At the top of a drilling mast a chain sheave turns between two upright plates, 8 mm thick, 148 mm wide and 118 mm apart over their outer faces; they end 3 mm above the chain's path. This part covers them and carries two antennas. From the mast's middle, one antenna's bracket takes M8 screws on the centre line, 35 mm toward the drill and 30 mm toward the machine. The other antenna sits on a 30 mm square jib hung underneath, which starts 75 mm to one side and takes M8 screws 95 and 150 mm out, 23 and 17 mm toward the machine. On rough ground the jib bends its mounting with 100 Nm. Rain and wind are constant; 25 a year.

I let one flat plate do three jobs: it ties the two upright plates, keeps the chain in its groove and holds both antennas. Lying directly on the uprights, it passes 3 mm over the chain, which then can't climb off the sheave if it goes slack.

The plate is 166 mm wide, 9 mm more than the uprights on each edge, and stands out as far beyond the plain side. That ledge takes the weld. On the jib's side it runs on to 175 mm from the middle, 25 mm past the last screw.

Thickness follows from the jib: 100 Nm on a section of 166 × 8 mm gives 56 N/mm². It also gives each M8 screw one diameter of thread, so nobody has to hold nuts at the top of a mast.

S355 is laser-cut, drilled, tapped and painted with the welded cap. Its corners have 10 mm radii.

The part in build123d (millimetres):

```python
"""Mast cap. The mast's middle is at x = -715, y = 350; the drill lies toward -x and the jib toward +y, and the underside is z = 0."""

import math
from build123d import *

BOOM_Y = 350
MAST_X = -715
MAST_TUBE = (150, 100, 6)
MAST_Z = (1030, 5900)
MAST_FACE = MAST_TUBE[0] / 2
CAP_T = 8
CAP_OUT = 160
CAP_LAND = 8
MAST_TOP = MAST_Z[1] + CAP_OUT + CAP_T
JIB_ROOT = (-690, 425)
JIB_SKEW = 6
JIB_TUBE = (30, 30, 3)
JIB_BOLTS = (20, 75)
BRACKET_SCREW_XS = (-750, -685)


def closed(arcs, mode):
    """Adds to the open sketch the face inside a run of (start, middle, end) arcs and the lines between them."""
    edges = []
    for (a, middle, b), after in zip(arcs, arcs[1:] + arcs[:1]):
        if (a - b).length > 1e-6:
            edges.append(Edge.make_three_point_arc(a, middle, b))
        if (b - after[0]).length > 1e-6:
            edges.append(Edge.make_line(b, after[0]))
    face = Face(Wire(edges))
    add(face if face.normal_at().Z > 0 else -face, mode=mode)


def outline(*corners, mode=Mode.ADD):
    """A polygon in the open sketch; a third number rounds that corner."""
    points, arcs = [Vector(c[0], c[1]) for c in corners], []
    for k, (corner, p) in enumerate(zip(corners, points)):
        back, on = (points[k - 1] - p).normalized(), (points[(k + 1) % len(points)] - p).normalized()
        r, half = corner[2] if len(corner) > 2 else 0, math.acos(max(-1, back.dot(on))) / 2
        inward = (back + on).normalized() * (r / math.sin(half) - r) if r else Vector()
        arcs.append((p + back * (r / math.tan(half)), p + inward, p + on * (r / math.tan(half))))
    closed(arcs, mode)


def panel(x0, x1, y0, y1, r=0, mode=Mode.ADD):
    outline((x0, y0, r), (x1, y0, r), (x1, y1, r), (x0, y1, r), mode=mode)


def holes(d, *points):
    with Locations(*points):
        Circle(d / 2, mode=Mode.SUBTRACT)


def spot(place, *point):
    return (place * Pos(*point)).position


JIB = Pos(*JIB_ROOT, MAST_TOP - CAP_T - JIB_TUBE[0] / 2) * Rot(0, 0, 90 + JIB_SKEW)

with BuildPart() as part:
    with BuildSketch():
        panel(MAST_X - MAST_FACE - CAP_LAND, MAST_X + MAST_FACE + CAP_LAND, BOOM_Y - 68, JIB_ROOT[1] + 100, 10)
        holes(8, *[(x, BOOM_Y) for x in BRACKET_SCREW_XS], *[tuple(spot(JIB, x, 0, 0))[:2] for x in JIB_BOLTS])
    extrude(amount=CAP_T)

result = part.part
```
